The robot's rear shoulder, behind the head, needs a cover. Coordinates: z from the floor, y backwards from the drive axle, x from the middle.

Below it the body covers end at z 854, with an outline 227 mm to each side and 232 to the rear. In front, the head's side walls end at y -113. Above it the head's underside rises backwards at 25.5 degrees through y -70, z 985.5. Behind y -56 a light ring lies lower, its underside parallel through y -56, z 972.5. The cover slides in from behind along that slope, before the light ring is glued to the head.

It rests on the frame at x ±55, y 151, z 905, where there are M4 nuts. It carries a stop button, a key switch and a pull knob with M16 necks at x 32, -32 and 0, y 203, on a level seat at z 884. People hit the stop button with the flat of the hand. Speakers in the head have to be heard through it. It is painted silver like its neighbours; we need 3,000 a year.

One ABS moulding, 3 mm thick and painted, makes the whole hump. The mould opens upwards, and everything on the cover follows that direction.

The buttons need a level seat on a falling surface, so a plinth 104 x 47 mm rises there with sides sloped 5 degrees. Its top is 3 mm thick, with three 16.2 mm holes for the necks; the nuts go on from below.

Two wells lead down to the frame. Their 3 mm floors bear on it, so the M4 screws clamp solid plastic and can be reached from above once the cover is in place.

The upper edge is stepped: it stays 0.4 mm under the head in front and 0.7 mm under the light ring behind, and both faces are parallel to the slope along which the cover slides in. Ten slots, 3.2 x 9 mm seen from above, let the sound out. They are cut straight up, so the mould needs no slides for them.

CAD program (build123d, mm):

```python
"""Top cover."""

import math
from bisect import bisect
from functools import cache
from build123d import *

HEAD = (
    (800, 229, -268, -30, 190, 0.54, 0.45, 0),
    (855, 227, -261, -30, 175, 0.55, 0.45, 0),
    (895, 221, -253, -30, 160, 0.57, 0.45, 0),
    (930, 212.5, -244, -35, 142, 0.60, 0.45, 1),
    (945, 206, -240, -65, 110, 0.61, 0.45, 11),
    (955, 199, -237, -88, 80, 0.62, 0.48, 18.5),
    (963, 192, -234, -103, 48, 0.64, 0.55, 22.3),
    (969, 184, -230, -115, 0, 0.67, 0.67, 25.5),
)
HUMP = (
    (850, 227, -261, -30, 232.5, 0.55, 0.52, 0),
    (858, 226.5, -260, -32, 230.5, 0.55, 0.52, 0),
    (866, 223.5, -258, -48, 220, 0.55, 0.53, 0),
    (876, 220.5, -256, -70, 200, 0.55, 0.55, 0),
    (890, 217, -252, -88, 183, 0.55, 0.57, 0),
    (910, 212.5, -246, -98, 168, 0.55, 0.57, 0),
    (960, 201, -232, -105, 128, 0.55, 0.52, 0),
    (1010, 190, -220, -110, 88, 0.55, 0.48, 0),
    (1060, 178, -208, -115, 52, 0.55, 0.46, 0),
)
WALL = 3
GAP = 0.4
LEVEL = 347  # from the lower cabin to the upper one
SHOULDER = 855
SCREEN_TILT = HEAD[-1][7]
SCREEN = Plane((0, -115, 1023.85), (1, 0, 0), Vector(0, 0, 1).rotate(Axis.X, SCREEN_TILT))  # middle of the glass of the head's screen, parallel to the head's underside
ARCH_FOOT = -54
HALO_FOOT = -72
HALO_FRONT = -70
HUMP_SCREWS = ((55, 151),)
PLINTH, BUTTON_X = (203, 884), 32  # y and height of the buttons' seat
DECK_T = 3
NECK_HOLE = 16.2
ROOF = 555
ROOF_TOP = ROOF + DECK_T


def row_at(rows, z):
    """The row at height z, on curves that pass through the given rows and never overshoot them."""
    rates = [[(v - u) / (b[0] - a[0]) for u, v in zip(a, b)] for a, b in zip(rows, rows[1:])]
    inner = [[2 * p * q / (p + q) if p * q > 0 else 0 for p, q in zip(a, b)] for a, b in zip(rates, rates[1:])]
    slopes = [rates[0], *inner, rates[-1]]
    k = min(max(bisect([r[0] for r in rows], z) - 1, 0), len(rows) - 2)
    h = rows[k + 1][0] - rows[k][0]
    t = (z - rows[k][0]) / h
    weights = ((1 + 2 * t) * (1 - t) ** 2, t * t * (3 - 2 * t), t * (1 - t) ** 2 * h, t * t * (t - 1) * h)
    return [
        sum(w * v for w, v in zip(weights, column)) for column in zip(rows[k], rows[k + 1], slopes[k], slopes[k + 1])
    ]


def corner(t, full):
    """A point on a full, rounded corner that runs from (0, 1) to (1, 0)."""
    weights = [math.comb(4, k) * t**k * (1 - t) ** (4 - k) for k in range(5)]
    handles = (0, full, 0.98, 1, 1)
    return sum(w * h for w, h in zip(weights, handles)), sum(w * h for w, h in zip(weights, handles[::-1]))


def on_row(row, turn):
    """The point of a row at turn 0 (front), 1 (side) to 2 (back)."""
    z, half, front, wide, back, full_front, full_back, rise = row
    u, v = corner(turn, full_front) if turn <= 1 else corner(2 - turn, full_back)
    y = wide + v * ((front if turn <= 1 else back) - wide)
    return Vector(half * u, y, z + (y - front) * math.tan(math.radians(rise)))


def section(rows, z, inset=0.0):
    """The closed outline at height z, inset square to the skin."""
    row, below, above = (row_at(rows, z + step) for step in (0, -0.5, 0.5))
    up = Vector(0, 0, 1).rotate(Axis.X, row[7])
    points, turns = [], [k / 6 for k in range(13)]
    for turn in turns:
        out = (on_row(row, turn + 0.001) - on_row(row, turn - 0.001)).cross(up).normalized()
        climb = on_row(above, turn) - on_row(below, turn)
        point = on_row(row, turn) - out * inset * math.hypot(1, climb.dot(out) / climb.dot(up))
        points.append(Vector(point.X if 0 < turn < 2 else 0, point.Y, point.Z))
    ends = [Vector(4 * full * (row[1] - inset), 0, 0) for full in (row[5], -row[6])]
    right = Edge.make_spline(points, ends, parameters=turns, scale=False)
    left = Edge.make_spline([Vector(-p.X, p.Y, p.Z) for p in points[::-1]], ends[::-1], parameters=turns, scale=False)
    return Wire([right, left])


@cache
def hull(rows, inset, z0, z1):
    """The solid inside the skin between two heights, less an even inset."""
    numbered = [(k, row[0]) for k, row in enumerate(rows)]
    first, last = (
        min((k / 200 for k in range(-60, 200 * len(rows) - 199)), key=lambda s: abs(row_at(numbered, s)[1] - z))
        for z in (z0, z1)
    )
    count = max(4, round(2.5 * (last - first)))
    heights = [z0, *(row_at(numbered, first + (last - first) * k / count)[1] for k in range(1, count)), z1]
    return Solid.make_loft([section(rows, z, inset) for z in heights])


Z = Vector(0, 0, 1)
TOP = Plane.XY
SIDE = Plane.YZ
CLEAR = {2.9: 3.2, 3: 3.4, 3.5: 4, 4: 4.5, 5: 5.5, 6: 6.6}  # clearance holes


def slope(degrees):
    return math.tan(math.radians(degrees))


def both(points):
    """Points on the right, and their twins on the left."""
    return [(side * p[0], *p[1:]) for p in points for side in ((1, -1) if p[0] else (1,))]


def oblong(u0, u1, v0, v1, r=0.0):
    return [(u0, v0, r), (u1, v0, r), (u1, v1, r), (u0, v1, r)]


def rounds(corners):
    """Start, middle and end of the round at each corner (u, v, radius)."""
    for before, here, after in zip([corners[-1], *corners], corners, [*corners[1:], corners[0]]):
        at, r = Vector(*here[:2]), here[2] if len(here) > 2 else 0
        a, b = ((Vector(*p[:2]) - at).normalized() for p in (before, after))
        half = math.radians(a.get_angle(b)) / 2
        middle = at + (a + b).normalized() * r * (1 / math.sin(half) - 1) if r else None
        yield at + a * r / math.tan(half), middle, at + b * r / math.tan(half)


def outline(corners):
    """A closed wire through corners (u, v) or (u, v, radius)."""
    arcs, edges = list(rounds(corners)), []
    for (start, middle, end), following in zip(arcs, [*arcs[1:], arcs[0]]):
        if middle is not None:
            edges.append(Edge.make_three_point_arc(start, middle, end))
        if (following[0] - end).length > 1e-6:
            edges.append(Edge.make_line(end, following[0]))
    return Wire(edges)


def grown(corners, by):
    """The corners of an outline that is larger all round."""
    points, out = [Vector(*p[:2]) for p in corners], []
    sense = math.copysign(1, sum(a.cross(b).Z for a, b in zip(points, [*points[1:], points[0]])))
    for k, at in enumerate(points):
        a, b = (at - points[k - 1]).normalized(), (points[(k + 1) % len(points)] - at).normalized()
        moved = at + (a + b).cross(Z) * sense * by / (1 + a.dot(b))
        r = corners[k][2] if len(corners[k]) > 2 else 0
        out.append((moved.X, moved.Y, r and max(r + by * math.copysign(1, a.cross(b).Z * sense), 0.5)))
    return out


def prism(plane, corners, start, end, draft=0.0):
    """An outline carried from one height over its plane to another; with draft it narrows on the way."""
    first = plane.offset(start) * outline(corners)
    if not draft:
        return Solid.extrude(Face(first), plane.z_dir * (end - start))
    return Solid.make_loft(
        [first, plane.offset(end) * outline(grown(corners, -abs(end - start) * slope(draft)))], ruled=True
    )


def block(x0, x1, y0, y1, z0, z1, r=0.0):
    return prism(TOP, oblong(x0, x1, y0, y1, r), z0, z1)


def peg(at, way, d, length, flare=0.0):
    """A round from a point along a way; with flare it widens."""
    plane = Plane(at, z_dir=way)
    if flare:
        return Solid.make_cone(d / 2, d / 2 + length * slope(flare), length, plane)
    return Solid.make_cylinder(d / 2, length, plane)


def cut(*solids):
    add(list(solids), mode=Mode.SUBTRACT)


def holes(places, way, d, depth):
    cut(*(peg(at, way, d, depth) for at in places))


def well(at, way, float_z=0):
    """A screw well whose floor bears on a seat: its cup, and the hollow with the hole or upright slot."""
    floor, under = Vector(at) + way * WALL, Vector(at) - way
    hole = peg(under, way, CLEAR[4], 5)
    if float_z:
        with BuildSketch(Plane(under, Z, way)) as slot:
            SlotCenterToCenter(2 * float_z, CLEAR[4])
        hole = Solid.extrude(slot.sketch.face(), way * 5)
    return peg(at, way, 14, 70, 1), peg(floor, way, 9.5, 70, 1) + hole


def on_screen(t, h):
    """The y and z of a point t up the slope of the glass and h over it."""
    return tuple(SCREEN.from_local_coords((0, t, h)))[1:]


def under_glass(y, h):
    """The y and z of the point at y that lies h over the glass."""
    (y0, z0), (y1, z1) = on_screen(0, h), on_screen(1, h)
    return y, z0 + (y - y0) * (z1 - z0) / (y1 - y0)


def arch_foot(by):
    """The side view of the head's rear and lower edge, moved off it by a gap."""
    return [(-113 + by, SHOULDER), (*under_glass(-111 + by, ARCH_FOOT - by), 30 - by)]


step = [
    under_glass(HALO_FRONT - GAP, ARCH_FOOT - GAP),
    under_glass(HALO_FRONT + 14, HALO_FOOT - GAP),
    on_screen(300, HALO_FOOT - GAP),
]
wells = [well((x, y, ROOF_TOP + LEVEL), Z) for x, y in both(HUMP_SCREWS)]
y, z = PLINTH
plinth = oblong(-52, 52, y - 30, y + 17, 16)
with BuildPart() as cover:
    add(hull(HUMP, 0, 850, 1060) & prism(SIDE, [*arch_foot(GAP), *step, (300, SHOULDER)], -300, 300))
    add(prism(TOP, plinth, z, SHOULDER + 3, -5))  # seat of the three buttons
    cut(
        (
            hull(HUMP, WALL, 850, 1060) + prism(TOP, grown(plinth, -WALL), z - WALL, SHOULDER - 2, -5)
        ).cut(*(cup for cup, _ in wells))
    )
    cut(*(hollow for _, hollow in wells))
    holes(both([(x, y, z + 1) for x in (BUTTON_X, 0)]), -Z, NECK_HOLE, 6)
    cut(*(block(x - 1.6, x + 1.6, 103, 112, 960, 1010, 1.5) for x in range(-36, 37, 8)))  # sound slots

result = cover.part
```
